Design the pad between a brass collar and the porcelain step it pulls against, inside an oil-filled bushing. It keeps metal off porcelain. It need not seal, because another gasket above does that.

The collar is 30 mm across and pushes upward. The step is the end of a 34 mm bore. On the common axis, a 17 mm round root rises from the collar through the pad, with two ribs on it, 26 mm across and 5 mm wide, their outer corners rounded to 1.5 mm. An M12 nut tightened to 13 Nm pulls the joint together with about 5.4 kN, and it must not slacken much with time. The pad may take up to 3 mm of height. Oil reaches 100 °C. Yearly need: 20,000.

The pad must be stiff, oil-proof and soft enough to bed on fired porcelain. Pressboard does this. Rubber would creep under 5.4 kN and let the nut slacken, and its sealing is not needed here. A steel-rule die cuts it from 2 mm sheet.

The outside is 32 mm, which leaves 1 mm all round in the bore and reaches past the edge of the 30 mm collar. The hole is a lozenge with rounded corners, about 27.7 by 18.8 mm. It clears the ribs' corners by about 0.3 mm and the 17 mm root by about 0.8 mm. A round hole wide enough for the ribs would leave only a thin rim. With the lozenge the board narrows to about 2 mm at the ribs' ends alone, and keeps 6.6 mm at the sides.

CAD program (OpenSCAD, mm):

```openscad
// Inner gasket.

$fn = 96;

INNER_GASKET_D = 32;
INNER_GASKET_T = 2;
INNER_GASKET_HOLE = [[16, 0, 3], [0, 11.5, 9], [-16, 0, 3], [0, -11.5, 9]];  // a lozenge round the stem's ribs

eps = 0.01;

function xy(c) = [c[0], c[1]];
function unit(v) = v / norm(v);

// A convex polygon of corners [x, y, radius].
module rounded(corners) {
    n = len(corners);
    hull()
        for (i = [0 : n - 1]) {
            p = xy(corners[i]);
            r = corners[i][2];
            u = unit(xy(corners[(i + n - 1) % n]) - p);
            v = unit(xy(corners[(i + 1) % n]) - p);
            // the arc's centre lies on the bisector, r / sin(half the angle) from the corner
            translate(p + unit(u + v) * 2 * r / norm(u - v))
                circle(r);
        }
}

difference() {
    cylinder(d = INNER_GASKET_D, h = INNER_GASKET_T);
    translate([0, 0, -eps])
        linear_extrude(INNER_GASKET_T + 2 * eps)
            rounded(INNER_GASKET_HOLE);
}
```
